The mixing drum of a portable cement mixer is made in two halves. This is the front one, from the joint to the mouth. Distances run from its joint face toward the mouth.

- Joint: flat flange, 700 mm across, against a gasket; twelve M6 screws on a 664 mm circle. The other half's wall is 634 mm across there.
- Mouth: a hoop of 8 mm round bar, 390 mm clear inside, is welded in, centred at 281 mm.
- Two mixing blades, opposite each other, are each held by one M8 screw at 241 mm, and by another in the other half. Seen from the mouth, each blade's screws sit 5 degrees anticlockwise from a flange screw. Their feet need a flat wall at a radius of 240 mm, leaning 37.5 degrees to the drum's axis.
- The drum tilts about an axis 52 mm behind the joint face. Nothing may reach beyond 430 mm from that axis.
- It holds wet concrete, up to 3,000 N in the whole drum, and takes knocks from shovels.
- The mixer is lifted by hand, so mass counts. 20,000 a year.

The shape is round and deep, and 20,000 a year pays for draw tools. I use DC01 drawing steel, 1.5 mm thick. There is about 0.64 m² of sheet, so 2 mm would add 2.5 kg.

From the flange the wall runs almost straight for 143 mm, narrowing by 1 mm in radius so that it leaves the punch. A 30 mm bend then leads into a straight cone at 37.5 degrees, which gives the blades' feet their flat seat. The cone ends in a short lip round a 406 mm hole, which the hoop of bar fills; the bar covers the cut edge and takes the shovel's knocks.

It is drawn in two steps with a shut bottom, and the mouth is punched out afterwards. The 6.6 mm flange holes and 9 mm blade holes are also pierced after drawing, so they keep their places. The lip sweeps 394 mm about the tilt axis.

The model, in CadQuery:

```python
"""Cone: the drum's front half. The origin is on the tilt axis and the mouth points toward -z; the joint face is at z = -52."""

import math

import cadquery as cq

M6_HOLE = 6.6
M8_HOLE = 9
MODULE = 5
PINION_TEETH = 12
DEDENDUM = 6.5
PINION_R = MODULE * PINION_TEETH / 2
RING_BASE = 11
RIM_SCREWS, RIM_SCREW_R = 12, 332
BOWL_T, CONE_T, DRUM_R, DRUM_WAIST_R, DRUM_FLANGE_R, DRUM_FLANGE_BEND = 2, 1.5, 316, 317, 350, 6
SHOULDER_H, SHOULDER_BEND = -195, 30
MOUTH_H, MOUTH_D, MOUTH_WIRE, MOUTH_LIP, MOUTH_BEND = -333, 390, 8, 7, 8
MOUTH_HOLE = MOUTH_D + 2 * MOUTH_WIRE
GASKET_GAP = 2.5
RING_H = -PINION_R - DEDENDUM - RING_BASE
CONE_H = RING_H - BOWL_T - GASKET_GAP
CONE_LINE = [(MOUTH_HOLE / 2, MOUTH_H), (MOUTH_HOLE / 2 + MOUTH_LIP, MOUTH_H), (DRUM_R, SHOULDER_H), (DRUM_WAIST_R, CONE_H - CONE_T / 2), (DRUM_FLANGE_R, CONE_H - CONE_T / 2)]
CONE_BENDS = (MOUTH_BEND, SHOULDER_BEND, DRUM_FLANGE_BEND)
BLADE_ANGLES, BLADE_SCREW_H = (145, 325), -293


def strip(line, bends, t):
    """The section of a sheet along its middle line."""
    points = [cq.Vector(x, y) for x, y in line]
    ways = [(b - a).normalized() for a, b in zip(points, points[1:])]
    normals = [cq.Vector(-way.y, way.x) * (t / 2) for way in ways]

    # the ends of the straight runs, each with its half thickness
    stations = [(points[0], normals[0])]
    for i, bend in enumerate(bends):
        setback = bend * math.tan(ways[i].getAngle(ways[i + 1]) / 2)
        stations.append((points[i + 1] - ways[i] * setback, normals[i]))
        stations.append((points[i + 1] + ways[i + 1] * setback, normals[i + 1]))
    stations.append((points[-1], normals[-1]))

    there = [(p + n).toTuple()[:2] for p, n in stations]
    back = [(p - n).toTuple()[:2] for p, n in reversed(stations)]
    section = cq.Workplane("XZ").moveTo(*there[0])
    for side in (there, back):
        if side is back:
            section = section.lineTo(*side[0])
        for i, point in enumerate(side[1:]):
            if i % 2 == 0:
                section = section.lineTo(*point)
            else:
                section = section.tangentArcPoint(point, relative=False)
    return section.close()


def shell(line, bends, t):
    """A round pressing."""
    return strip(line, bends, t).revolve(360, (0, 0, 0), (0, 1, 0))


def wall_seat(a, b, h):
    """A place on the drum's wall between two corners of its line: z points outward, x round the drum."""
    a, b = cq.Vector(a[0], 0, a[1]), cq.Vector(b[0], 0, b[1])
    along = (b - a).normalized()
    return cq.Plane(a + (b - a) * ((h - a.z) / (b.z - a.z)), xDir=(0, 1, 0), normal=(along.z, 0, -along.x))


rim_holes = (
    cq.Workplane("XY", origin=(0, 0, CONE_LINE[-1][1]))
    .polarArray(RIM_SCREW_R, 0, 360, RIM_SCREWS)
    .circle(M6_HOLE / 2)
    .extrude(2 * CONE_T, both=True)
)
blade_hole = (
    cq.Workplane(wall_seat(CONE_LINE[1], CONE_LINE[2], BLADE_SCREW_H))
    .circle(M8_HOLE / 2)
    .extrude(2 * CONE_T, both=True)
)

result = shell(CONE_LINE, CONE_BENDS, CONE_T).cut(rim_holes)
for angle in BLADE_ANGLES:
    result = result.cut(blade_hole.rotate((0, 0, 0), (0, 0, 1), angle))
```
